This plate hangs a steerable drive unit under a vehicle. Datum: the steering axis and the mounting face; x across, y rearward.
- Vehicle: four M8 at x ±139, y -1 and 102, straying up to 4 mm in x.
- Cap above: lies on the mounting face; four M6 at x ±88, y 22 and 81.
- Lift block: stands 28 mm below the face, y 64 to 80, on a foot 64 wide; two M8 from below at x ±25, y 72. Block and wires fill x ±60.
- Column sleeve: hangs under the same floor; flange 80, spigot 52, four M5 on a 68 circle at 45°.
- Wheels swing below, all round, beyond 90.8 mm from the axis. Their treads, with edges rounded by 4 mm, tilt up to 3°; their tops then rise to 30 mm below the face at the inner edge and 28 at the outer. Keep 5 mm clear.
- Cable posts swing with the wheels, ahead of the plate, 56 to 68 mm from the axis and up past the face. At full lock, 90° each way, they reach back to y 6, and to 11.9 when tilted; they must pass.
- Loads: 900 N upward through the cap; 1,060 N down through the lift block while the wheels are raised; 340 N of pull, 187 mm below the face.
- Dry halls; 600 a year.

The sleeve and block need a floor 28 mm below the wings, so I fold a hat from 5 mm S235. Laser and brake need no tooling at this volume, and powder coat suits a dry hall. The hat is 136 mm wide outside, which leaves 63 mm inside on each half for the block and wires.

The wheels decide the rear. A full floor would lie in their path, so its folds end at y 56 and it runs on as a tongue of 85 mm radius, 106 wide. That still carries nearly all the block's foot, with 4.3 mm from each M8 hole to the edge. Beside the tongue the walls' lower edges slope from 25 to 23 mm below the mounting face, like a tilted tread. Round reliefs end the folds.

The vehicle's slots are 20 × 9 mm across the travel, 6 mm of shift each way for an M8. The cap's M6 threads are cut straight into the plate.

The model, in CadQuery:

```python
"""Wing plate. z = 0 is the underside of the wheels at their lowest; the mounting face lies at z = 187."""

import math
import cadquery as cq

CLEAR = {5: 5.5, 8: 9}  # ISO 273 medium
SLEEVE_SPIGOT = 52
SLEEVE_FLANGE = 80
SLEEVE_PCD = 68
WING_T, WING_X, WING_Y, WING_TOP, WING_STEP, WING_CORNER, WING_BLEND, NOSE_BLEND = 5, 153, (-20, 121), 187, 101, 3, 6, 16
HAT_X, HAT_Y, FLOOR_TOP, WALL_BACK = 68, 13.5, 159, 111
FLOOR_R, TONGUE_W, TONGUE_CORNER = 85, 106, 6  # under the lift block the floor is a tongue that ends inside the treads' swing
FOLD_BACK, WALL_FOOT, WALL_SKIRT = 56, FLOOR_TOP + WING_T, 2  # behind the floor's folds the walls end higher, so that the treads pass under them at full travel and rock
MOUNT_X, MOUNT_Y, MOUNT_SLOT = 139, (-1, 102), (20, 9)  # for four M8 of the vehicle
CAP_TOP = 252
CAP_SCREW_X = 88
CAP_SCREW_Y = (22, 81)
BLOCK_T = 16
BLOCK_Y = 64
FOOT_SCREW_X = 25


def at_angle(radius, degrees):
    return radius * math.cos(math.radians(degrees)), radius * math.sin(math.radians(degrees))


def near(body, direction, *points):
    """The edges of a body along this direction that are nearest to these points."""
    edges = body.edges(direction).vals()
    return body.newObject([min(edges, key=lambda e: math.dist(e.Center().toTuple(), p)) for p in points])


SLEEVE_BOLTS = [at_angle(SLEEVE_PCD / 2, a) for a in (45, 135, 225, 315)]
CAP_SCREWS = [(side * CAP_SCREW_X, y) for side in (1, -1) for y in CAP_SCREW_Y]
FOOT_SCREWS = [(side * FOOT_SCREW_X, BLOCK_Y + BLOCK_T / 2) for side in (1, -1)]

front, back = WING_Y

# the folded sheet: inside radius WING_T, outside radius twice that
inside, brim_under, floor_under = HAT_X - WING_T, WING_TOP - WING_T, FLOOR_TOP - WING_T
sheet = (
    cq.Workplane("XZ")
    .polyline([
        (-WING_X, WING_TOP), (-inside, WING_TOP), (-inside, FLOOR_TOP),
        (inside, FLOOR_TOP), (inside, WING_TOP), (WING_X, WING_TOP),
        (WING_X, brim_under), (HAT_X, brim_under), (HAT_X, floor_under),
        (-HAT_X, floor_under), (-HAT_X, brim_under), (-WING_X, brim_under),
    ])
    .close()
    .extrude(back + 1, both=True)
)
sheet = near(sheet, "|Y", *[(side * x, 0, z) for side in (1, -1) for x, z in ((HAT_X, brim_under), (inside, FLOOR_TOP))]).fillet(WING_T)
sheet = near(sheet, "|Y", *[(side * x, 0, z) for side in (1, -1) for x, z in ((inside, WING_TOP), (HAT_X, floor_under))]).fillet(2 * WING_T)

# the outline, with a round nose under the sleeve's flange
nose_r = SLEEVE_FLANGE / 2
blend_y = HAT_Y - NOSE_BLEND
blend_x = math.sqrt((nose_r + NOSE_BLEND) ** 2 - blend_y**2)
touch_x, touch_y = (c * nose_r / (nose_r + NOSE_BLEND) for c in (blend_x, blend_y))
plan = (
    cq.Workplane("XY")
    .moveTo(blend_x, HAT_Y)
    .lineTo(WING_STEP, HAT_Y)
    .lineTo(WING_STEP, front)
    .lineTo(WING_X, front)
    .lineTo(WING_X, back)
    .lineTo(-WING_X, back)
    .lineTo(-WING_X, front)
    .lineTo(-WING_STEP, front)
    .lineTo(-WING_STEP, HAT_Y)
    .lineTo(-blend_x, HAT_Y)
    .tangentArcPoint((-touch_x, touch_y), relative=False)
    .threePointArc((0, -nose_r), (touch_x, touch_y))
    .tangentArcPoint((blend_x, HAT_Y), relative=False)
    .close()
    .extrude(CAP_TOP)
)
plan = near(plan, "|Z", *[(side * x, y, 0) for side in (1, -1) for x, y in ((WING_X, back), (WING_X, front), (WING_STEP, front))]).fillet(WING_CORNER)
plan = near(plan, "|Z", (WING_STEP, HAT_Y, 0), (-WING_STEP, HAT_Y, 0)).fillet(WING_BLEND)
plan = (
    plan.pushPoints([(0, 0)])
    .circle(SLEEVE_SPIGOT / 2 + 0.15)
    .cutBlind(CAP_TOP)
    .pushPoints([(side * MOUNT_X, y) for side in (1, -1) for y in MOUNT_Y])
    .slot2D(*MOUNT_SLOT)
    .cutBlind(CAP_TOP)
)
for holes, d in ((SLEEVE_BOLTS, CLEAR[5]), (FOOT_SCREWS, CLEAR[8]), (CAP_SCREWS, 6)):  # the last are tapped M6
    plan = plan.pushPoints(holes).circle(d / 2).cutBlind(CAP_TOP)
plate = sheet.intersect(plan)

tongue = (
    cq.Workplane("XY")
    .circle(FLOOR_R)
    .extrude(WALL_FOOT)
    .intersect(cq.Workplane("XY").rect(TONGUE_W, 2 * back).extrude(WALL_FOOT))
)
tongue = near(tongue, "|Z", (TONGUE_W / 2, FLOOR_R, 0), (-TONGUE_W / 2, FLOOR_R, 0)).fillet(TONGUE_CORNER)

# for the swivelled treads
room = (
    cq.Workplane("XY")
    .center(0, FOLD_BACK + back / 2)
    .rect(2 * HAT_X, back)
    .extrude(WALL_FOOT)
    .cut(tongue)
)
room = near(room, "|Z", (TONGUE_W / 2, FOLD_BACK, 0), (-TONGUE_W / 2, FOLD_BACK, 0)).fillet(WING_CORNER)
plate = plate.cut(room)

# the walls' free edges slope like a rocked tread, and lie on the die when the wings are folded
for x in (-HAT_X, HAT_X - WING_T):
    skirt = (
        cq.Workplane("YZ", origin=(x, 0, 0))
        .polyline([(FOLD_BACK + WING_T, WALL_FOOT), (FOLD_BACK + WING_T, WALL_FOOT - WALL_SKIRT), (WALL_BACK, WALL_FOOT)])
        .close()
        .extrude(WING_T)
    )
    plate = plate.union(skirt)

# the walls are shorter than the wings, and have a relief where each fold ends
wall_ends = (
    cq.Workplane("YZ")
    .polyline([(WALL_BACK, WALL_FOOT), (back + 1, WALL_FOOT), (back + 1, WING_TOP - 2 * WING_T), (back, WING_TOP - 2 * WING_T)])
    .close()
    .extrude(HAT_X, both=True)
)
reliefs = (
    cq.Workplane("YZ")
    .moveTo(FOLD_BACK + WING_T / 2, WALL_FOOT)
    .circle(WING_T / 2)
    .extrude(HAT_X, both=True)
)

result = plate.cut(wall_ends).cut(reliefs)
```
